Four times a year we need the foot that joins a rover's leg to its wheel drive. The leg is a 30 mm tube, ending 81 mm above the axle, with a cross hole for an M4 bolt from side to side at 88 mm. The wheel is 148 mm across and 60 mm wide, in line with the leg. Its drive bolts on from the wheel's side, at a plane 34 mm inboard of the leg's axis, with a 35 mm spigot and four M3 threads on a 45 mm circle, 45° off the vertical. The 32 mm motor and its socket reach 69 mm inboard and need cover from sand; an 8 mm plug enters from above at 64.5 mm. Two wheels may carry the rover, 77 N each. The wheels don't steer, so in a turn the ground also drags them sideways, with about 0.7 of that load. Any tightening screw must sit on the −x side, toward the rover's middle, with +x along the rover and +y inboard.

The foot has to reach over the wheel and down behind it, with a clamp and a motor cover attached. Printed in PA12 powder, that is one piece. A 10 mm thick knee, 46 mm wide, passes 5 mm above the wheel and 4 mm beside it. The wheel's 77 N acts 39 mm from the middle of the upright: 3.0 N m over 767 mm³ gives 4 MPa just above the drive. In a turn, 54 N at the ground, 150 mm below the top of the upright, add 8.1 N m: 14 MPa there, about a third of the 45 MPa that printed PA12 bears. But the upright as drawn is too soft for turns. Over the 53 mm between drive and knee the two moments average 9.8 N m, which at 1.7 GPa bends it by 0.08 rad. Under the knee's outboard edge, 60 mm from the upright's middle, the wheel then rises 4.8 mm of its 5 mm gap; with the knee's own give, it rubs. The upright must get a rib along each edge of its inboard face, 6 mm wide and 10 mm deep, from above the drive's screws to the top. That makes it 3.7 times as stiff and keeps the rise under 2 mm.

The tube stands on a ledge in a 26 mm deep socket. The M4 bolt through its cross hole fixes the wheel's direction. A slit and a pinch screw on the −x side only take up play, so a little creep in the nylon can't turn the wheel. Both nuts lie trapped in pockets. A blind cup with walls of 2 mm and more covers the motor, and an 8.3 mm hole on top lets in the plug. A gusset braces clamp and knee.

CAD program (OpenSCAD, mm):

```openscad
// Right foot.

$fn = 96;
eps = 0.01;

LEG = 272;  // hip to axle
PLUG_D = 8;
LEG_D = 30;
LEG_END = 191;
FOOT_W = 46;
FOOT_PLATE = 10;
FOOT_Y = 34;
FOOT_ROOF = 79;
FOOT_EYE = 53;
CLAMP_D = 38;
CLAMP_TOP = 107;
PINCH_AT = [23, 88];
PINCH_W = 16;
COVER_D = 38;
COVER_END = 72;
FOOT_BOLT_Z = 88;
FOOT_BOLT_SEAT = -22;
FOOT_NUT_Y = 18;
MOTOR_D = 32;
MOTOR_TUBE_PCD = 45;
CLEAR_3 = 3.4;
CLEAR_4 = 4.5;
CLOSE_4 = 4.2;  // for screws that carry torque in shear
LEAD_IN = 0.4;

FOOT_BACK = FOOT_Y + FOOT_PLATE;
FOOT_TOP = FOOT_ROOF + FOOT_PLATE;
CABLE_Y = 64.5;
PINCH_NUT_Y = 7.5;
KNEE_R = 3;
COVER_R = 2;

function arc(centre, r, from, to, steps = 24) =
    [for (k = [0:steps]) let (a = from + (to - from) * k / steps) centre + r * [cos(a), sin(a)]];

// A face that looks along -y, with z up.
module front(y) {
    translate([0, y, 0]) rotate([90, 0, 0]) children();
}

module top(z) {
    translate([0, 0, z]) children();
}

// Holes go down from their face.
module hole(d, depth) {
    translate([0, 0, -depth]) cylinder(d = d, h = depth + eps);
}

module seat(d, depth) {
    hole(d, depth);
    translate([0, 0, -LEAD_IN])
        cylinder(r1 = d / 2, r2 = d / 2 + LEAD_IN + eps, h = LEAD_IN + eps);
}

module knee() {
    rotate([90, 0, 90])
        linear_extrude(FOOT_W, center = true)
            polygon(concat(
                [[-CLAMP_D / 2 - 2, FOOT_ROOF]],
                arc([FOOT_Y - KNEE_R, FOOT_ROOF - KNEE_R], KNEE_R, 90, 0),
                [[FOOT_Y, 0], [FOOT_BACK, 0]],
                arc([FOOT_BACK - KNEE_R, FOOT_TOP - KNEE_R], KNEE_R, 0, 90),
                [[-CLAMP_D / 2 - 2, FOOT_TOP]]
            ));
}

module cover() {
    length = COVER_END - FOOT_Y;
    translate([0, FOOT_Y, 0]) rotate([-90, 0, 0])
        rotate_extrude()
            hull() {
                square([COVER_D / 2, length - COVER_R]);
                square([COVER_D / 2 - COVER_R, length]);
                translate([COVER_D / 2 - COVER_R, length - COVER_R]) circle(COVER_R);
            }
}

module body() {
    knee();
    top(FOOT_TOP)
        cylinder(d1 = FOOT_W - 5, d2 = CLAMP_D - 2, h = CLAMP_TOP - FOOT_TOP);
    rotate([90, 0, 90])
        linear_extrude(10, center = true)
            polygon([[10, FOOT_TOP], [FOOT_BACK - 4, FOOT_TOP], [17, CLAMP_TOP - 3], [10, CLAMP_TOP - 3]]);
    front(PINCH_W / 2 + 7)
        linear_extrude(PINCH_W + 7)
            translate([PINCH_AT[0] - 2, PINCH_AT[1] + 1])
                offset(r = 4) square(12, center = true);
    front(FOOT_BACK) cylinder(d = FOOT_EYE, h = FOOT_PLATE);
    cover();
    front(FOOT_BOLT_SEAT + 6)
        translate([0, FOOT_BOLT_Z, 0]) cylinder(r = 5, h = 6);
}

module left_foot() {  // from the axle; the right foot's mirror image, with the clamp's ear on +x
    difference() {
        body();

        front(FOOT_Y) {
            hole(MOTOR_D + 1.5, COVER_END - FOOT_Y - 2);
            seat(35.4, 3.5);
            for (angle = [45:90:315])
                rotate(angle) translate([MOTOR_TUBE_PCD / 2, 0, 0])
                    hole(CLEAR_3, FOOT_PLATE + eps);
        }
        top(CLAMP_TOP) {
            seat(LEG_D, CLAMP_TOP + LEG_END - LEG);
            hole(LEG_D - 6, CLAMP_TOP - FOOT_ROOF + eps);
        }
        front(-25) translate([PINCH_AT[0], PINCH_AT[1], 0]) {
            hole(CLEAR_4, 41);
            hole(9.5, 25 - PINCH_W / 2);
        }
        front(FOOT_BOLT_SEAT) translate([0, FOOT_BOLT_Z, 0])
            hole(CLOSE_4, FOOT_NUT_Y + 6 - FOOT_BOLT_SEAT);
        top(COVER_D / 2 + 1) translate([0, CABLE_Y, 0])
            hole(PLUG_D + 0.3, 6);

        translate([PINCH_AT[0] - 4.4, PINCH_NUT_Y, PINCH_AT[1] - 7.3 / 2])
            cube([20, 3.6, 7.3]);  // traps the nut
        translate([-7.3 / 2, FOOT_NUT_Y, FOOT_BOLT_Z + 4.4 - 20])
            cube([7.3, 3.6, 20]);  // traps the bolt's nut
        translate([0, -1.5 / 2, 0])
            cube([40, 1.5, CLAMP_TOP + 1]);  // the clamp's slit
    }
}

mirror([1, 0, 0]) left_foot();
```
